Close the upper side of a robot's hollow upper arm, between its two side plates, and bring the lifting cylinder's hoses out through it.

Measure x along the arm's back from the shoulder, y across from the middle, depth from the outer face.
- The side plates stand 92 mm apart. M6 screws come through both at x 80, 230, 370 and 510, 8 mm deep, and reach 13.5 mm in.
- The shoulder's yoke needs the space up to x 55; a solid core begins at x 568 at the outer face and leans toward the shoulder, to x 566.2 at 16 mm depth.
- A hose junction sits outside, centred on x 375, with M6 screws at x 345 and 405.
- Two 8 mm hoses enter it from inside at x 375, y ±15, one with a 4 mm lead beside it. With the arm lowered, their bends press up against the inner face on the shoulder's side.

Four a year, for pool water. Keep it light.

This bar ties the side plates together and serves as a lid with two hose passages. It is sawn from 16 mm 6061-T6 plate and milled to 506 × 92 mm, as its long edges set the side plates' distance. It fills the gap from x 60 to 566. At the inner face this leaves only 0.2 mm to the leaning core, so that end is milled to 56 mm, +0/−0.5, from the last edge threads. Sixteen millimetres gives each M6 thread in its edges 5 mm of metal above and below.

The middle of the bar carries little, so two pockets 44 mm wide and 10 mm deep are milled from inside. They save about 0.45 kg and leave a 6 mm skin. The edge threads, with their core holes, end 5 mm short of them.

Round the junction the bar keeps its thickness for the two M6 threads. The hoses pass through 18 mm holes, wide enough for a hose and the lead side by side. From each hole a groove, 18 mm wide and 10 mm deep, runs toward the shoulder and gives the hoses' bends room when the arm is down. The edge threads at x 370, with their core holes, end 3 mm short of these grooves. The hoses press on the edges of the holes and grooves, and would chafe on sharp ones as the arm moves. So these edges are rounded to 1 mm, with the rim of the pocket that the grooves run into, and the grooves' upright corners to 3 mm. In a groove no wider than the hole, the walls would leave no room to round the hole's inner edge at its sides. Each groove therefore widens to 20.5 mm round its hole, which still leaves 2 mm of metal to the core holes at x 370. The finished bar is anodised.

The model, in CadQuery:

```python
"""Upper arm back."""

import math

import cadquery as cq

LINK_W = 90
CHEEK_GAP = 1
INSIDE = LINK_W / 2 + CHEEK_GAP
ARM_WALL = 16
HOSE_WAY = 18
HOSE_MOUTH, HOSE_EDGE = 20.5, 1  # the groove is wider round the hole, whose inner edge can so be rounded all the way
GROOVE_CORNERS, GROOVE_CORNER_R = (310, 330, 370), 3  # about where along the bar the grooves' walls turn a corner
BACK_FROM, BACK_TO, BACK_SCREWS, LUMP_X, LUMP_SCREWS = 60, 566, (80, 230, 370, 510), 375, 30
PORT_Y = 15
PITCH = {3: 0.5, 4: 0.7, 5: 0.8, 6: 1, 8: 1.25, 10: 1.5, 12: 1.75, 16: 2, 20: 2.5}
HOLLOW = 10


def block(x0, x1, y0, y1, z0, z1):
    return cq.Workplane("XY", origin=(x0, y0, z0)).box(x1 - x0, y1 - y0, z1 - z0, centered=False)


def groove(y):
    """The way of one hose, with its wider mouth."""
    r, mouth = HOSE_WAY / 2, HOSE_MOUTH / 2
    start = LUMP_X - 2 * LUMP_SCREWS
    neck = LUMP_X - math.sqrt(mouth**2 - r**2)
    return (
        cq.Workplane("XY", origin=(0, y, -ARM_WALL))
        .moveTo(start, r)
        .lineTo(neck, r)
        .threePointArc((LUMP_X + mouth, 0), (neck, -r))
        .lineTo(start, -r)
        .threePointArc((start - r, 0), (start, r))
        .close()
        .extrude(HOLLOW)
    )


def tap(body, s, points, m, depth):
    """Blind threads in the side that looks toward s * Y, their core holes three pitches deeper."""
    pitch = PITCH[m]
    side = cq.Workplane("XZ", origin=(0, s * INSIDE, 0)).pushPoints(points)
    thread = side.circle(m / 2).extrude(s * depth)
    core = side.circle(round(m - pitch + 0.01, 1) / 2).extrude(s * (depth + 3 * pitch), combine=False)
    return body.cut(thread).cut(core)


back = block(BACK_FROM, BACK_TO, -INSIDE, INSIDE, -ARM_WALL, 0)

floor = HOLLOW - ARM_WALL
hollows = block(BACK_FROM + 15, LUMP_X - 45, -22, 22, -ARM_WALL, floor).edges("|Z").fillet(8.5)
for s in (-1, 1):  # room for the hoses' bends when the arm is down
    hollows = hollows.union(groove(s * PORT_Y))
hollows = (
    hollows.edges("|Z")
    .filter(lambda e: any(abs(e.Center().x - x) < 3 for x in GROOVE_CORNERS))
    .fillet(GROOVE_CORNER_R)
)
back = back.cut(hollows)
back = back.cut(block(LUMP_X + 45, BACK_TO - 15, -22, 22, -ARM_WALL, floor).edges("|Z").fillet(8.5))

# The hoses press on the rim of the grooves and of the pocket that they run into
back = (
    back.faces("<Z")
    .edges()
    .filter(lambda e: BACK_FROM + 1 < e.Center().x < LUMP_X + 40 and abs(e.Center().y) < INSIDE - 1)
    .fillet(HOSE_EDGE)
)

for s in (1, -1):
    back = tap(back, s, [(x, -ARM_WALL / 2) for x in BACK_SCREWS], 6, 16)

top = cq.Workplane("XY")
back = back.cut(top.pushPoints([(LUMP_X + s * LUMP_SCREWS, 0) for s in (-1, 1)]).circle(6 / 2).extrude(-ARM_WALL))
# for the cylinder's hoses
back = back.cut(top.pushPoints([(LUMP_X, s * PORT_Y) for s in (-1, 1)]).circle(HOSE_WAY / 2).extrude(-ARM_WALL))
back = (
    back.edges("%CIRCLE")
    .filter(lambda e: abs(e.radius() - HOSE_WAY / 2) < 0.01 and e.Center().x > LUMP_X - HOSE_WAY)
    .fillet(HOSE_EDGE)
)

result = back
```
